- Back and both sides of an operator panel's case, which hangs by its roof from a moving arm.
- Datum: the middle of the case's back, seen from the front.
- Roof and floor: steel plates 365 wide and 194 deep; they cover the ends and are 368 apart.
- Front: a steel frame 365 wide, standing on the side edges 194 ahead of the back's outer face.
- One cable of 12 mm enters at the back through a rubber grommet that needs a 28 hole, centred 140 to the right and 22 below the roof.
- Switches and screen reach about 50 behind the front. The operator strikes the stop button.
- Workshop air, spatter; painted with its neighbours.
- Twenty cases a year.

Three walls can be one piece. A single sheet folded twice into a channel, 365 wide and 194 deep, gives the back and both sides with no corner seams to weld or grind.

The channel is 368 long, so the roof and floor plates close its ends. Its side edges are straight and land flat on the front frame.

The sheet is 2 mm DC01. It folds cleanly at an inside radius of 2, welds to the steel plates around it and takes the same paint. The closed box, not the sheet alone, resists a blow on the stop button.

The only hole is the 28 one for the cable grommet. It is cut with the blank while the sheet is flat. At 42 from the right side it stays well clear of the fold. With twenty a year, laser and press brake need no tool of their own.

The model, in FreeCAD:

```python
"""Panel shell."""

import FreeCAD as App
import Part
from FreeCAD import Vector

CABINET_PORT_D = 28
PANEL_W = 365
PANEL_H = 376
PANEL_D = 196
PANEL_T = 2
PANEL_ROOF_T = 6
PANEL_WAY = (140, 160)


def folded(outside, t, length, y=0):
    """Sheet folded along an anticlockwise outside line, with an inside radius of one thickness."""
    line = [Vector(px, y - length / 2, pz) for px, pz in outside]
    normals = [(b - a).cross(Vector(0, 1, 0)).normalize() for a, b in zip(line, line[1:])]
    inside = [p + (m + n) * (t / (1 + m.dot(n))) for p, m, n in zip(line, normals[:1] + normals, normals + normals[-1:])]
    section = Part.Face(Part.makePolygon(line + inside[::-1] + line[:1]))
    sheet = section.extrude(Vector(0, length, 0))
    for corners, r in ((line, 2 * t), (inside, t)):
        middles = [p + Vector(0, length / 2, 0) for p in corners[1:-1]]
        bends = [e for e in sheet.Edges if any((e.CenterOfMass - p).Length < 0.01 for p in middles)]
        sheet = sheet.makeFillet(r, bends)
    return sheet


def channel(w, depth):
    return [(-w / 2, depth), (-w / 2, 0), (w / 2, 0), (w / 2, depth)]


part = folded(channel(PANEL_W, PANEL_D - PANEL_T), PANEL_T, PANEL_H - PANEL_T - PANEL_ROOF_T, -(PANEL_ROOF_T - PANEL_T) / 2)
part = part.cut(Part.makeCylinder(CABINET_PORT_D / 2, PANEL_T, Vector(*PANEL_WAY, 0)))

result = part
Part.show(result)
```
